At one end of a 4.9 m adjusting screw sits a small ball bearing, which only keeps the screw central. All thrust is taken at the other end. Design the part that holds this bearing in the machine's end plate.

- End plate: steel, 20 mm thick, with a plain 52 mm hole.
- Bearing: 20 × 42 × 12 mm, sealed, tight on the screw. It lies within the plate's thickness, flush with the plate's outer face.
- The screw's 20 mm end stands out 12 mm beyond that face.
- The bearing must be free to shift outward by a few millimetres, since the welded beam's length varies.
- Radial load: under 200 N.
- Four a year.

The plate's hole is laser-cut size and too rough for a bearing, so the boss brings its own accurate seat. It is turned from S235, bore and spigot in one setting so that they run true.

The spigot fills the plate's 20 mm. A laser-cut hole in 20 mm plate can be a few tenths off size and tapered, so a spigot of fixed size may not go in. Each plate's hole is therefore measured first, and the spigot turned 0.1 mm under its narrowest width: 51.9 mm for a true 52 mm hole, which is the size drawn. The gap is for retaining compound, which is ample for 200 N and avoids pressing a thin wall out of round. A tapered hole leaves a wider gap at one end, so the compound is one that fills gaps up to 0.5 mm. A 58 mm collar, 16 mm long, rests against the plate's outer face.

The seat is bored to 42.01 mm, so the outer ring can slide. It runs 3 mm deeper than the bearing's outer side, which is the float asked for. Beyond it a 30 mm hole leaves a 6 mm ledge as the limit and 5 mm of air round the screw's end, which stays 4 mm inside the boss.

The part in FreeCAD (millimetres):

```python
"""Bearing boss. The adjusting screw's 6004 bearing floats in it.
z = 0 is the collar's outer end and z points into the machine; the end plate's outer face lies at z = 16."""

import FreeCAD as App
import Part
from FreeCAD import Vector

LEAD_IN = 1
RUN = 0.1
END_PLATE = (228, 130, 20)
BOSS_D, BOSS_L, BOSS_SEAT, BOSS_HOLE = 58, 16, 52, 30  # the seat is the end plate's hole: measure its narrowest width before turning the spigot
BEARING_6004 = (20, 42, 12)
BOSS_SPIGOT, BOSS_BORE, BOSS_FLOAT = BOSS_SEAT - RUN, BEARING_6004[1] + 0.01, 3  # a gap for retaining compound, and an H7 bore


def rod(d, start, end):
    """A cylinder from start to end along z."""
    return Part.makeCylinder(d / 2, end - start, Vector(0, 0, start))


def lead_ins(piece, size=LEAD_IN):
    """Chamfers the rims of both end faces."""
    edges = sorted(piece.Edges, key=lambda e: e.CenterOfMass.z)
    return piece.makeChamfer(size, edges[:2] + edges[-2:])  # each end face has two rims


piece = rod(BOSS_D, 0, BOSS_L)
piece = piece.fuse(rod(BOSS_SPIGOT, 0, BOSS_L + END_PLATE[2])).removeSplitter()
piece = piece.cut(rod(BOSS_HOLE, 0, BOSS_L + END_PLATE[2]))
piece = piece.cut(rod(BOSS_BORE, BOSS_L - BOSS_FLOAT, BOSS_L + END_PLATE[2])).removeSplitter()
piece = lead_ins(piece)

result = piece
Part.show(result)
```
